- Anchors a diagonal brace that keeps a generator's cooling pack upright. Charge-air pressure pushes the pack away from the engine, so the brace pulls.
- The brace is a 30 mm square steel tube. It lands on this part's middle, leaning 11° from upright along the skid's rail.
- Underneath: the rail's 5 mm top flange, with two M10 bolts 45 to either side of the middle. An 8 mm rib stands under the flange between them.
- Pull along the brace: 6 kN, rising and falling with engine load.
- Damp and oily at times.
- Yearly need: 400.

The brace pulls almost straight up, 6 × cos 11° = 5.9 kN, so this part is a short beam held at its two bolts and lifted in the middle.

I cut it by laser from 8 mm S235, 130 × 60, and weld the tube on before powder coating. At the tube's edge, 30 from each bolt, the moment is 2,950 × 30 = 88,500 N mm. The section modulus there is 60 × 8² / 6 = 640 mm³, which gives 138 MPa. At 5 mm the same pull would give over 350 MPa, beyond yield.

The 11 mm holes lie 45 from the middle, so the bolts straddle the rib and pull on the flange close to it. There is 20 of plate beyond each hole's centre. The corners are rounded to 8.

CAD program (build123d, mm):

```python
"""Brace foot."""

import math
from build123d import *

CLEAR = {4: 4.5, 5: 5.5, 6: 6.6, 8: 9, 10: 11, 12: 13.5, 16: 17.5}
BRACE_FOOT = (130, 60, 8)
BRACE_BOLTS = (-45, 45)
PLANES = {"X": Plane.YZ, "Y": Plane.XZ, "Z": Plane.XY}
RIGHT, FAR, UP = Vector(1, 0, 0), Vector(0, 1, 0), Vector(0, 0, 1)
WAYS = {"X": RIGHT, "Y": FAR, "Z": UP}
CUT = Mode.SUBTRACT


def rounded_path(points, radii, closed):
    """Lines through the points, with an arc of the given radius at each corner."""
    corners = []
    for k, (here, radius) in enumerate(zip(points, radii)):
        if not radius:
            corners.append((here,))
            continue
        back, ahead = (points[k - 1] - here).normalized(), (points[(k + 1) % len(points)] - here).normalized()
        half = math.acos(back.dot(ahead)) / 2
        crown = here + (back + ahead).normalized() * (radius / math.sin(half) - radius)
        corners.append((here + back * radius / math.tan(half), crown, here + ahead * radius / math.tan(half)))
    edges = []
    for corner, following in zip(corners, corners[1:] + [corners[0] if closed else corners[-1]]):
        if len(corner) == 3:
            edges.append(Edge.make_three_point_arc(*corner))
        if (following[0] - corner[-1]).length > 1e-6:
            edges.append(Edge.make_line(corner[-1], following[0]))
    return Wire(edges)


def outline(points):
    """A sketch with corners (u, v) or (u, v, radius)."""
    return Face(rounded_path([Vector(*p[:2]) for p in points], [p[2] if len(p) > 2 else 0 for p in points], True))


def rect(w, h, radius=0):
    return outline([(u * w / 2, v * h / 2, radius) for u, v in ((-1, -1), (1, -1), (1, 1), (-1, 1))])


def disc(d, bore=0):
    return Face(Wire.make_circle(d / 2), [Wire.make_circle(bore / 2)] if bore else [])


def pattern(sketch, places):
    return [Pos(*place) * sketch for place in places]


def pad(axis, sketches, start, end, mode=Mode.ADD):
    """Extrudes one sketch or several along an axis, from start to end."""
    place = Pos(WAYS[axis] * start) * PLANES[axis].location
    faces = [place * sketch for sketch in (sketches if isinstance(sketches, list) else [sketches])]
    extrude(faces, amount=abs(end - start), dir=WAYS[axis] * math.copysign(1, end - start), mode=mode)


def pocket(axis, sketches, start, end):
    pad(axis, sketches, start, end, CUT)


def drill(axis, places, d, start, end):
    pocket(axis, pattern(disc(d), places), start, end)


length, width, t = BRACE_FOOT
with BuildPart() as foot:
    pad("Z", rect(length, width, t), 0, t)
    drill("Z", [(x, 0) for x in BRACE_BOLTS], CLEAR[10], 0, t)

result = foot.part
```
